A small toy robot rests at the front on two rollers. This part carries one of them under the plastic base. Heights are from the floor, below the roller's centre.

- Roller: 10 mm across, hub 3.6 wide, bore 2.2, centre at 5. It turns on a 2 x 8 mm steel pin, which must stay put.
- Base: a cup open downward, 8.3 wide (along the pin) by 11.3 long, roof at 12.15, rim at 4.1 to 4.8 beside the pin's ends. Above it is a round recess, 5.1 across, up to 15.5. A 2.6 mm hole through the recess's 1.3 mm roof is reached from above.
- Load: up to 13 N upward on the roller when a child presses a button.
- The roller must meet a 1 mm mat edge before this part does.
- Indoor floors, with dust and crumbs.
- 200,000 a year.

The part has to grip a pin, hold the roller square and hang from one hole. I make it a fork, moulded in acetal, which takes the pressed pin without cracking easily.

The slot is 4.6 mm wide at its roof, which leaves 0.5 mm each side of the hub. The roof at 10.5 clears the roller by 0.5. Each cheek is about 1.6 mm thick at the pin. The 1.95 mm hole grips the 2 mm pin, and 13 N over two cheeks is only about 2 MPa. One slide forms this hole.

The body is 8 x 11 mm, so the cup keeps it straight and blocks the pin's ends. A 4.8 mm boss fills the round recess and takes one 2.3 mm thread-forming screw from above.

The cheeks end 2.5 mm above the floor and are cut back at 45 degrees fore and aft, so the roller touches an edge first.

CAD program (CadQuery, mm):

```python
"""Skid."""

import math
import cadquery as cq

THIN = 1.5
DRAFT = 0.6
PILOT_D = 1.84
BOSS_D = 4.8
SKID_TOP = 15.5
FORK = (8, 11)
FORK_CORNER = 1
FORK_TIP = (4, 2.5)
FORK_SLOT = 4.6
ROLLER_D = 10
ROLLER_ROOM = 0.5
FORK_GRIP = 0.05
PIN_D = 2


def tan(degrees):
    return math.tan(math.radians(degrees))


def post(z, d, length, draft=DRAFT):
    """A round boss or core pin, down from z: d across at its free end, growing with the draft toward its root."""
    return cq.Workplane("YX", origin=(0, 0, z)).circle(d / 2).extrude(length, taper=-draft)


def pilot(z, length, d=PILOT_D):
    """The cored hole for a thread-forming screw, narrowing from its mouth."""
    return post(z, d, length, -DRAFT)


ROLLER_Z, FORK_ROOF = ROLLER_D / 2, ROLLER_D + ROLLER_ROOM
FORK_TOP = FORK_ROOF + THIN


def fork_bore():
    """Through both cheeks; it grips the roller's pin."""
    return (
        cq.Workplane("YZ", origin=(0, 0, ROLLER_Z))
        .circle((PIN_D - FORK_GRIP) / 2)
        .extrude(FORK[0] / 2 + 1, both=True)
    )


tip, bottom = FORK_TIP[0] / 2, FORK_TIP[1]
outline = cq.Sketch().rect(FORK[1], FORK[0]).vertices().fillet(FORK_CORNER)
wedge = (
    cq.Workplane("YZ")
    .polyline([(-tip, bottom), (tip, bottom), (tip + FORK_TOP, bottom + FORK_TOP), (-tip - FORK_TOP, bottom + FORK_TOP)])
    .close()
    .extrude(FORK[0], both=True)
)
half, grow = FORK_SLOT / 2, FORK_ROOF * tan(DRAFT)
slot = (
    cq.Workplane("XZ")
    .polyline([(-half, FORK_ROOF), (half, FORK_ROOF), (half + grow, 0), (-half - grow, 0)])
    .close()
    .extrude(FORK[1], both=True)
)

skid = (
    cq.Workplane("YX", origin=(0, 0, FORK_TOP))
    .placeSketch(outline)
    .extrude(FORK_TOP - bottom, taper=DRAFT)
    .intersect(wedge)  # the roller meets an edge first
    .cut(slot)
    .union(post(SKID_TOP, BOSS_D, SKID_TOP - FORK_TOP))
    .cut(pilot(SKID_TOP, SKID_TOP - ROLLER_D))
    .cut(fork_bore())
)

result = skid
```
